- Lower part of a slide-in battery for a toy aircraft. A child handles it, but must never reach the cell.
- Datum: x from the centre line, y rearward from the bay's front stop, z up from the lower rails' tops.
- Bay: side rails 22.4 mm apart, upper rails at z = 9.9, tail's outer face at y = 50.8.
- Cell: 20 × 37 × 7, 9 g, its front at y = 5.3.
- Socket: contacts at z = 6.5, neck 4.4 wide, underside at z = 5.3; it clips over a front wall of up to 0.87.
- Lid: PP, lies on this part at z = 8.95. Its latch, 14.8 wide with a 1 mm slit on either side, runs from y = 37.3 out to y = 55.6, and its end dips 1.8 below that level when pressed.
- Falls from 1 m; slides in and out every flight.
- 200,000 a year.

I choose PP because it slides easily on the rails and stands knocks. Walls and floor are 0.75 mm, to save weight and fit between cell and rails. The case is 22.2 mm wide, and its front corners are rounded to 3 mm so that it finds the bay.

Two cross walls, 37.5 mm apart, hold the cell fore and aft in a fall. The front one is notched for the leads, and the front wall for the socket.

PP glues badly, so the lid is welded on ultrasonically, which also stops children opening it. PP needs a shear joint: the rim's inner edge has a step 0.2 mm wide and 0.3 mm deep, where the lid's tongue stands before it melts its way down.

The rear end narrows to 17.2 mm and stands 4.8 mm out of the tail, with three ribs below for the finger. Its rim is cut 2.1 mm down, which gives the latch room and then stops it.

Nor may a pin or wire pierce the pouch. The cut leaves a gap 2.1 mm high under the resting latch, and the slits beside the latch lie over the cell's last 5 mm. A rear cross wall up to z = 4.1 would hold the cell, but leave the top 3.75 mm of its end bare. So that wall rises to z = 7.8, which is 0.05 mm below the cell's top and 0.25 mm clear of the lid's tongue. A polycarbonate strip of 19 × 12.5 × 0.25 mm, taped on top of the cell from y = 30.7 to 43.2 before the lid goes on, covers it under the slits and laps over the wall. The strip starts 6.6 mm ahead of the slits, as the lid lies 0.85 mm above it: a pin 0.5 mm thick that is slid past its front edge tilts by 3° at most, too flat to pierce the pouch.

The part in FreeCAD (millimetres):

```python
"""Battery case. Here the bay's front stop is at y = -1.3, and the lower rails' tops are at z = 11.1."""

import math

import FreeCAD as App
import Part
from FreeCAD import Vector

PACK_WALL = 0.75
DRAFT, RIB_DRAFT = 1.0, 0.6
TAIL_Y = 49.5
TAIL_R = 28.0
CELL_L = 37.0
CELL_Y = 4.0
CELL_PLAY = 0.3
PACK_HALF, PACK_Y, PACK_Z, PACK_TOP, PACK_PLAY, NOSE_R = 11.1, -1.2, 11.2, 20.8, 0.2, 3.0
PACK_RIM = PACK_TOP - PACK_WALL
WELD_SHEAR, REBATE_DEPTH = 0.2, 0.3
GRIP_HALF, GRIP_REACH, GRIP_RIBS = 8.6, 5.0, (1.2, 2.4, 3.6)  # the end that stands out of the tail, to pinch and pull
LATCH_W = 14.8
LATCH_DIP = 2.1
CONTACT_Z = 17.6
NOSE_W = 4.4
NOSE_H = 2.4


def drafted(plan, z0, z1, draft=RIB_DRAFT):
    """A solid from z0 to z1 that narrows on its way; plan(inset, z) gives its outline."""
    inset = abs(z1 - z0) * math.tan(math.radians(draft))
    return Part.makeLoft([plan(0, z0), plan(inset, z1)], True, True)


def block(x0, x1, y0, y1, z0, z1, draft=RIB_DRAFT):
    """A rib, pad or pocket that has its size at z0 and narrows toward z1."""
    def plan(inset, z):
        a, b, c, d = x0 + inset, x1 - inset, y0 + inset, y1 - inset
        return Part.makePolygon([Vector(a, c, z), Vector(b, c, z), Vector(b, d, z), Vector(a, d, z), Vector(a, c, z)])

    return drafted(plan, z0, z1, draft)


def pack_plan(wall, z, half=PACK_HALF, start=PACK_Y, reach=0.0):
    """The battery seen from above: its nose is well rounded, to find the bay, and its end follows the tail."""
    x, y = half - wall, start + wall
    nose_r, end_r = NOSE_R - wall, 1.3 - wall
    tail_r, tail_y = TAIL_R - PACK_PLAY - wall, TAIL_Y - TAIL_R + reach
    nose_x, nose_y = x - nose_r, y + nose_r
    end_x = x - end_r
    rise = math.sqrt((tail_r - end_r) ** 2 - end_x ** 2)
    end_y = tail_y + rise
    angle = math.degrees(math.atan2(rise, end_x))
    up = Vector(0, 0, 1)
    return Part.Wire([
        Part.makeLine(Vector(-nose_x, y, z), Vector(nose_x, y, z)),
        Part.makeCircle(nose_r, Vector(nose_x, nose_y, z), up, 270, 360),
        Part.makeLine(Vector(x, nose_y, z), Vector(x, end_y, z)),
        Part.makeCircle(end_r, Vector(end_x, end_y, z), up, 0, angle),
        Part.makeCircle(tail_r, Vector(0, tail_y, z), up, angle, 180 - angle),
        Part.makeCircle(end_r, Vector(-end_x, end_y, z), up, 180 - angle, 180),
        Part.makeLine(Vector(-x, end_y, z), Vector(-x, nose_y, z)),
        Part.makeCircle(nose_r, Vector(-nose_x, nose_y, z), up, 180, 270),
    ])


def grip_plan(wall, z):
    return pack_plan(wall, z, GRIP_HALF, TAIL_Y - 12, GRIP_REACH)


def pack_body(wall, floor):
    """The case and its grip as one solid; with a wall, the room inside."""
    pack = drafted(lambda inset, z: pack_plan(wall + inset, z), PACK_RIM, floor, DRAFT)
    grip = drafted(lambda inset, z: grip_plan(wall + inset, z), PACK_RIM, floor, DRAFT)
    return pack.fuse(grip).removeSplitter()


walls = ((CELL_Y - CELL_PLAY - PACK_WALL / 2, CONTACT_Z + 0.6), (CELL_Y + CELL_L + CELL_PLAY + PACK_WALL / 2, PACK_Z + 7.7))
case = pack_body(0, PACK_Z)
bottom = min(case.Faces, key=lambda f: f.CenterOfMass.z)
case = case.makeChamfer(0.3, bottom.Edges)
case = case.cut(pack_body(PACK_WALL, PACK_Z + PACK_WALL))
case = case.cut(Part.Face(pack_plan(PACK_WALL - WELD_SHEAR, PACK_RIM)).extrude(Vector(0, 0, -REBATE_DEPTH)))
for y, top in walls:  # they take the cell's weight in a crash, and the rear one keeps pins off its end
    case = case.fuse(block(0.45 - PACK_HALF, PACK_HALF - 0.45, y - PACK_WALL / 2 - 0.04, y + PACK_WALL / 2 + 0.04, PACK_Z + 0.4, top))
case = case.removeSplitter()
case = case.cut(block(-2.6, 2.6, CELL_Y - 1.5, CELL_Y + 0.5, PACK_RIM, CONTACT_Z - 0.8))  # for the leads
case = case.cut(block(-NOSE_W / 2 - 0.1, NOSE_W / 2 + 0.1, PACK_Y - 1, PACK_Y + 2, PACK_RIM, CONTACT_Z - NOSE_H / 2))
case = case.cut(block(-LATCH_W / 2 - 0.3, LATCH_W / 2 + 0.3, TAIL_Y + 1, TAIL_Y + GRIP_REACH + 1, PACK_RIM, PACK_RIM - LATCH_DIP))  # the latch's stop
for y in GRIP_RIBS:
    case = case.fuse(block(-5, 5, TAIL_Y + y - 0.35, TAIL_Y + y + 0.35, PACK_Z, PACK_Z - 0.4, 15))

result = case.removeSplitter()
Part.show(result)
```
